Fitters reach a pallet truck's battery and pump from behind, and this part closes that opening. The box is 685 mm wide over its sides; measured forward from the fork heel's rear face and up from the heel plate's top edge, its own roof begins at 80 forward and 512 up, and its sides have M5 threads at (32, 50) and (60, 420). The part must come off straight backwards with four screws, shed dust and small things dropped on it, and withstand hands and light knocks indoors; 200 a year are needed.

It carries no load, so 1.5 mm DC01 is enough, and the bends make it stiff. One laser-cut blank is folded into a U that wraps the back and both sides, with a third bend at the top. There is no welding, and press tools wouldn't pay at this volume.

The inside is 687 mm wide, 2 mm more than the box. At 685 mm it would have no play to slide over the box's sides: some 0.08 mm of powder on each of the four faces that meet would make it 0.3 mm too tight. So 1.7 mm of play is left, and the screws draw the sides in, which bows the back out by a few millimetres. Four 5.5 mm holes meet the threads. The side edges lean forward as they rise, from 40 mm at the bottom to 80 at the roof.

The top flange climbs forward at 30° to meet the box's roof, so nothing rests on it. It is 684.4 mm wide, which leaves 1.3 mm to the side walls at each end at the back, and down to 0.3 mm towards the roof, where the screws draw the sides in. Its root is narrower to clear the corner bends. Edges are brushed before powder coating. The back stands 1.5 mm behind the heel's face, and its bowed middle a little further, so overhanging goods can dent it.

The model, in CadQuery:

```python
"""Box cover. x runs across from the truck's middle, y back from its front end, z up from the floor with the forks raised.
The heel's rear face lies at y = 465, the heel plate's top edge at z = 420."""

from math import atan2, cos, degrees, hypot, sin
import cadquery as cq

LENGTH, WIDTH = 1615, 892
CLEAR = {3: 3.4, 4: 4.5, 5: 5.5, 6: 6.6, 8: 9, 10: 11, 12: 13.5}  # clearance holes
THIN = 1.5
EDGE = 0.2  # the cut edges that a hand meets are brushed to this break before they are coated
FORK_L = 1150
OVER_FORKS = 685
HEEL = LENGTH - FORK_L
BOX_TOP = 932
BOX_ROOF = 385
HEEL_TOP = 420
BOX_X = OVER_FORKS / 2
SLIDE = 1  # play on each side, for the coated cover to slide over the box; the screws draw its sides in
COVER_EDGE = 425
COVER_EAVE = 885
BOX_SCREWS = ((433, 470), (405, 840))

x, rear = BOX_X + SLIDE + THIN, HEEL + THIN
eave = COVER_EAVE - 2
half, run, rise = x - 5, rear - BOX_ROOF, BOX_TOP - COVER_EAVE

# The rear and the two sides, bent from one sheet
cover = (
    cq.Workplane("XY", origin=(0, BOX_ROOF, HEEL_TOP))
    .box(2 * x, run, BOX_TOP - HEEL_TOP, centered=(True, False, False))
    .edges("|Z and >Y")
    .fillet(2 * THIN)
    .faces("|Z or <Y")
    .shell(-THIN)
)
side = (
    cq.Workplane("YZ")
    .polyline([
        (COVER_EDGE, HEEL_TOP),
        (rear, HEEL_TOP),
        (rear, eave),
        (rear - 5, eave),
        (rear - 5, COVER_EAVE + 3),
        (BOX_ROOF, BOX_TOP),
    ])
    .close()
    .extrude(WIDTH, both=True)
)
cover = cover.intersect(side)

# The top, folded forward from the rear's upper edge
angle = atan2(run, rise)
axis_y = rear - 2 * THIN
bend = (
    cq.Workplane("XY", origin=(0, 0, eave))
    .center(0, rear - THIN / 2)
    .rect(2 * half, THIN)
    .revolve(degrees(angle), (0, -1.5 * THIN, 0), (1, -1.5 * THIN, 0))
)
top = cq.Plane(
    origin=(0, axis_y + 2 * THIN * cos(angle), eave + 2 * THIN * sin(angle)),
    xDir=(-1, 0, 0),
    normal=(0, cos(angle), sin(angle)),
)
length, wide = round(hypot(run, rise)) - 3, BOX_X - 0.3 - half
flange = (
    cq.Workplane(top)
    .polyline([
        (-half, 0),
        (half, 0),
        (half, 3),
        (half + wide, 3),
        (half + wide, length),
        (-half - wide, length),
        (-half - wide, 3),
        (-half, 3),
    ])
    .close()
    .extrude(-THIN)
)
cover = cover.union(bend.union(flange))

# Break the cut edges on both faces of the sheet, but not the edges at the fold's root.
# Edges across the sheet and the smooth seams beside the bends are told by their lengths.
unbroken = (THIN, 2 * half, eave - HEEL_TOP)
cover = (
    cover.edges()
    .filter(
        lambda e: abs(e.Center().z - eave) > 0.1
        and all(abs(e.Length() - size) > 0.02 for size in unbroken)
    )
    .chamfer(EDGE)
)

# The screw holes are too small for a finger and keep their edges
screws = (
    cq.Workplane("YZ")
    .pushPoints(BOX_SCREWS)
    .circle(CLEAR[5] / 2)
    .extrude(WIDTH, both=True)
)
result = cover.cut(screws)
```
